When a 200 A contactor opens, its arc must be drawn off the contacts, cut into short lengths and cooled. Design one plate of the stack that does this. Heights are from the shaft axis. Two copper fingers, 14.5 mm across both, swing through the stack with their tips on a 55 mm radius. The plates stand at 4 mm pitch between two insulating side walls, 24 mm apart and 1.5 mm thick. Each wall has a slot for each plate, 9.1 mm high and 1.7 mm wide with round ends, centred 58 mm up. Free height is from 45 to 70 mm. The plates must hold the walls together without loose fasteners. Ten plates serve each pole and a switch has two poles: 60,000 a year.

Mild steel, because the arc's own field pulls it toward a magnetic plate. At 60,000 a year it is blanked from 1.5 mm strip and zinc plated.

The plate is 24 mm wide and 22 mm high, from 46 to 68 mm above the axis. A notch 17 mm wide lets both fingers through with 1.25 mm to spare at each side. Its shoulders lie at 56 mm, 1 mm beyond the finger tips, and from there it rises to a peak at 61 mm, which draws the arc up into the steel. The legs beside the notch are 3.5 mm wide.

An 8 mm tenon at each side passes through the wall's slot. Its end is staked out to 10 mm, wider than the 9.1 mm slot, so the plates themselves rivet the stack together.

The part in build123d (millimetres):

```python
"""Splitter plate. Its tenons are staked over the chute's sides. z = 0 lies 28 mm below the shaft axis"""

from build123d import *

SHAFT_Z = 28
FINGER_L = 42
FINGER_PIVOT = 13
LAMINATE = 1.5
CHUTE_W = 24
TENON_Z = (82, 90)
STAKE_T = 0.5
STAKE_LAP = 1
SPLITTER_T = 1.5
SPLITTER_Z = (74, 96)
THROAT_W, THROAT_Z, THROAT_PEAK = 17, SHAFT_Z + FINGER_PIVOT + FINGER_L + 1, 5  # the notch that the horns sweep through


def rect(x0, x1, y0, y1, r=0):
    with BuildSketch() as sketch:
        with Locations(((x0 + x1) / 2, (y0 + y1) / 2)):
            Rectangle(abs(x1 - x0), abs(y1 - y0))
        if r:
            fillet(sketch.vertices(), r)
    return sketch.sketch


def rects(w, h, places=((0, 0),), r=0):
    with BuildSketch() as sketch:
        for x, y in places:
            add(rect(x - w / 2, x + w / 2, y - h / 2, y + h / 2, r))
    return sketch.sketch


def outline(*corners):
    """A polygon through (x, y), or (x, y, radius) where the corner is rounded."""
    if sum(a[0] * b[1] - a[1] * b[0] for a, b in zip(corners, corners[1:] + corners[:1])) < 0:
        corners = corners[::-1]
    with BuildSketch() as sketch:
        Polygon(*[corner[:2] for corner in corners], align=None)
        for x, y, radius in (corner for corner in corners if len(corner) == 3):
            fillet(sketch.vertices().sort_by_distance((x, y, 0))[0], radius)
    return sketch.sketch


def both_sides(*corners):
    """The corners of a right half, followed by their mirror images."""
    return (*corners, *[(-x, *rest) for x, *rest in corners[::-1] if x])


def pad(sketch, start, end, along="z", draft=0, mode=Mode.ADD):
    """Extrudes a sketch from start to end, narrowing by the draft. Along x the sketch is (y, z), along y it is (x, z)."""
    plane, way = {"x": (Plane.YZ, 1), "y": (Plane.XZ, -1), "z": (Plane.XY, 1)}[along]
    with BuildPart() as feature:
        extrude(sketch, amount=abs(end - start), dir=(0, 0, 1), taper=draft)
        if way * (end - start) < 0:
            mirror(about=Plane.XY, mode=Mode.REPLACE)
    add(plane.offset(way * start).location * feature.part, mode=mode)


def tenons(proud=0):
    w = LAMINATE + proud
    return rects(w, TENON_Z[1] - TENON_Z[0], [(side * (CHUTE_W + w) / 2, sum(TENON_Z) / 2) for side in (-1, 1)])


def splitter_blank(proud=0):
    """Its legs straddle the horns of both fingers, and draw the arc up into the peak of the notch"""
    low, high = SPLITTER_Z
    notch = (0, THROAT_Z + THROAT_PEAK, 1), (THROAT_W / 2, THROAT_Z, 1), (THROAT_W / 2, low, 0.8)
    with BuildPart() as plate:
        pad(outline(*both_sides(*notch, (CHUTE_W / 2, low, 0.8), (CHUTE_W / 2, high, 0.8))), -SPLITTER_T / 2, SPLITTER_T / 2, "y")
        pad(tenons(proud), -SPLITTER_T / 2, SPLITTER_T / 2, "y")
    return plate.part


x, (low, high) = CHUTE_W / 2 + LAMINATE, TENON_Z
with BuildPart() as plate:
    add(splitter_blank())
    for side in (-1, 1):
        pad(rect(side * x, side * (x + STAKE_T), low - STAKE_LAP, high + STAKE_LAP), -SPLITTER_T / 2, SPLITTER_T / 2, "y")

result = plate.part
```
